- Carries the rotor of a 6000 rpm servo motor. z = 0 is the rear bearing's rear face; plus is toward the output.
- Rear bearing: bore 12, z 0 to 8. Behind it a 4 mm sleeve, an angle sensor (bore 10, 16.1 long, 3 mm key) and an M8 x 1 nut clamp its ring with 3 kN.
- Brake hub: bore 15, z 33 to 47, 5 mm key.
- Rotor core: bore 16.15, z 77 to 137, 5 mm key, put on from the rear. Press-fitted balance rings, 6 long: bore 16 behind it, bore 20 in front.
- Front bearing: bore 17, z 163.5 to 173.5, pressed on from the front with 4.1 kN; the tail takes the force.
- Seal lip: 15 mm, z 177 to 182.
- Output from z = 183: 11 k6 x 23, 4 x 16 key, M4 centre thread.
- Load there: 4 N m, and 200 N across at mid-length.
- 2,000 a year.

Every neighbour has to slide on from one end, so the diameters rise from the 8 mm thread to 20.05 mm in front of the core and fall again to 11 mm. The core stops against that largest step. Just behind and ahead of the ring seats the shaft is 0.2 mm under the rings' bores, so they press only over their last few millimetres.

C45 is turned from bar, milled for four keyways and ground between centres. Only the seal track is hardened, as a lip would wear a groove in soft steel.

The output end is weakest at its keyway. A circle of 8.5 mm fits under it; 4 N m and 1.6 N m of bending give 63 MPa there, against a yield above 300. Keyway and M4 thread come within 1 mm of each other, which the standard sizes impose.

Pressing the front bearing puts 4,100 / 31.4 = 131 MPa on the tail's end face.

CAD program (CadQuery, mm):

```python
"""Shaft. z = 0 lies 15 mm behind the rear bearing's rear face, and plus is toward the output; a station (_AT) is a height z from there."""

from math import copysign, radians, tan
import cadquery as cq


def lean(height, angle):
    return height * tan(radians(angle))


LEAD_IN = 0.5
EDGE_BREAK = 0.3
PITCH = {3: 0.5, 4: 0.7, 8: 1, 20: 1.5}
RUN_OUT = 4  # pitches of drilled hole under a blind thread
BLOCK_L = 42
REAR_POCKET_L = 10
BRAKE_AT = 26
HOUSING_L = 143
FLANGE_T = 8
NECK_L = 5
SEAL_BORE = 15
SHIELD_AT = BLOCK_L + HOUSING_L
SHIELD_L = NECK_L + FLANGE_T
FLANGE_AT = SHIELD_AT + SHIELD_L
REAR_BEARING, REAR_BEARING_AT = (12, 28, 8, 17.1), 15  # 6001, fixed
FRONT_BEARING, FRONT_BEARING_AT = (17, 35, 10, 22.8), SHIELD_AT - 6.5  # 6003, floating
REAR_SHOULDER_AT = REAR_BEARING_AT + REAR_BEARING[2]
RESOLVER_L = 16.1
RESOLVER_BORE = 10
RESOLVER_AT = REAR_POCKET_L + 1
RESOLVER_BACK = RESOLVER_AT - RESOLVER_L
NUT_THREAD = 8
BRAKE_BODY_L = 22
HUB_BORE = 15
HUB_L = 14
ARMATURE_AT = BRAKE_AT + BRAKE_BODY_L
HUB_AT = ARMATURE_AT
SHEET, SHEETS, STACK_AT = 0.5, 120, 92
STACK_L = SHEET * SHEETS
STOP_AT = STACK_AT + STACK_L
REAR_RING_BORE = 16
FRONT_RING_BORE = 20
RING_L = 6
SHAFT_END_D, SHAFT_END_L, SHAFT_END_THREAD, CENTRE_D, TAIL_AT = 11, 23, 10, 6, -13.5
TAIL_CENTRE_D = 3
REAR_JOURNAL_D, FRONT_JOURNAL_D = REAR_BEARING[0] + 0.01, FRONT_BEARING[0] + 0.01  # k6
RING_PRESS, RING_PLAY = 0.05, 0.2  # a balance ring slides along the shaft to its ground seat, and stays tight there when hot
CORE_SEAT_D, COLLAR_D = REAR_RING_BORE + RING_PRESS, FRONT_RING_BORE + RING_PRESS
REAR_FREE_D, FRONT_FREE_D = REAR_RING_BORE - RING_PLAY, FRONT_RING_BORE - RING_PLAY
SLIP = 0.02
RESOLVER_JOURNAL_D = RESOLVER_BORE - 0.01  # g6, for the run-out that the resolver's maker allows
THREAD_RELIEF_D, THREAD_RELIEF_W = 6.5, 2
THREAD_END_AT = RESOLVER_BACK + THREAD_RELIEF_W
NOSE_AT = FLANGE_AT + SHAFT_END_L
COLLAR_AT = STOP_AT
SHAFT_STEPS = [  # diameter, and the station at which it ends
    (NUT_THREAD, THREAD_END_AT), (RESOLVER_JOURNAL_D, REAR_BEARING_AT + LEAD_IN), (REAR_JOURNAL_D, REAR_SHOULDER_AT),
    (HUB_BORE - SLIP, HUB_AT + HUB_L + 2), (REAR_FREE_D, STACK_AT - RING_L - 1), (CORE_SEAT_D, COLLAR_AT), (COLLAR_D, COLLAR_AT + RING_L + 1),
    (FRONT_FREE_D, FRONT_BEARING_AT), (FRONT_JOURNAL_D, FRONT_BEARING_AT + FRONT_BEARING[2] + LEAD_IN), (SEAL_BORE, FLANGE_AT), (SHAFT_END_D, NOSE_AT)]
KEYS = {  # DIN 6885 A: width, length, height of the keyway's floor, station
    "output": (4, 16, SHAFT_END_D / 2 - 2.5, FLANGE_AT + SHAFT_END_L / 2),
    "core": (5, 56, REAR_RING_BORE / 2 - 3, STACK_AT + STACK_L / 2),
    "hub": (5, 12, HUB_BORE / 2 - 3, HUB_AT + HUB_L / 2),
    "resolver": (3, 8, RESOLVER_BORE / 2 - 1.8, RESOLVER_AT - 6)}
KEY_PRESS = {"output": 0.02, "core": 0, "hub": 0, "resolver": 0}  # keyways P9 and N9


def turned(*corners):
    """What is revolved about z, from (diameter, z) corners."""
    return (
        cq.Workplane("XZ")
        .polyline([(d / 2, z) for d, z in corners])
        .close()
        .revolve(360, (0, 0, 0), (0, 1, 0))
    )


def drill_depth(d, thread):
    return thread + RUN_OUT * PITCH[d]


def tapped_hole(d, thread, centre_d):
    """The room of a blind tapped hole that goes down from z = 0, with a 60 degree centre at its mouth."""
    core, depth = d - PITCH[d], drill_depth(d, thread)
    return turned(
        (0, 0), (centre_d, 0), (d, -lean((centre_d - d) / 2, 60)), (d, -thread),
        (core, -thread), (core, -depth), (0, -depth - lean(core / 2, 31)))


def make_ring(bore, outside, length):
    return cq.Workplane("XY").circle(outside / 2).circle(bore / 2).extrude(length)


def keyway(name):
    """The room of a keyway in the shaft, from its floor up."""
    width, length, floor, at = KEYS[name]
    return (
        cq.Workplane(cq.Plane(origin=(0, floor, at), xDir=(0, 0, 1), normal=(0, 1, 0)))
        .slot2D(length, width - KEY_PRESS[name])
        .extrude(width)
    )


def shaft_corners(steps=SHAFT_STEPS):
    """(diameter, station) from tail to nose; each seat has a lead-in."""
    corners = [(steps[0][0] - 2 * LEAD_IN, TAIL_AT), (steps[0][0], TAIL_AT + LEAD_IN)]
    for (d, at), (onward, _) in zip(steps, steps[1:]):
        low, high = sorted((d, onward))
        if high - low < 1:
            rise = [(low, at), (high, at + copysign(1, onward - d))]
        else:
            rise = [(low, at), (high - 2 * EDGE_BREAK, at), (high, at + copysign(EDGE_BREAK, onward - d))]
        corners += rise if onward > d else rise[::-1]
    return corners + [(steps[-1][0], NOSE_AT - LEAD_IN), (steps[-1][0] - 2 * LEAD_IN, NOSE_AT)]


shaft = turned((0, TAIL_AT + lean(TAIL_CENTRE_D / 2, 60)), (TAIL_CENTRE_D, TAIL_AT), *shaft_corners(), (0, NOSE_AT))
shaft = shaft.cut(make_ring(THREAD_RELIEF_D, RESOLVER_BORE, THREAD_RELIEF_W).translate((0, 0, RESOLVER_BACK)))
for name in KEYS:
    shaft = shaft.cut(keyway(name))
centre_thread = tapped_hole(4, SHAFT_END_THREAD, CENTRE_D)
shaft = shaft.cut(centre_thread.translate((0, 0, NOSE_AT)))

result = shaft
```
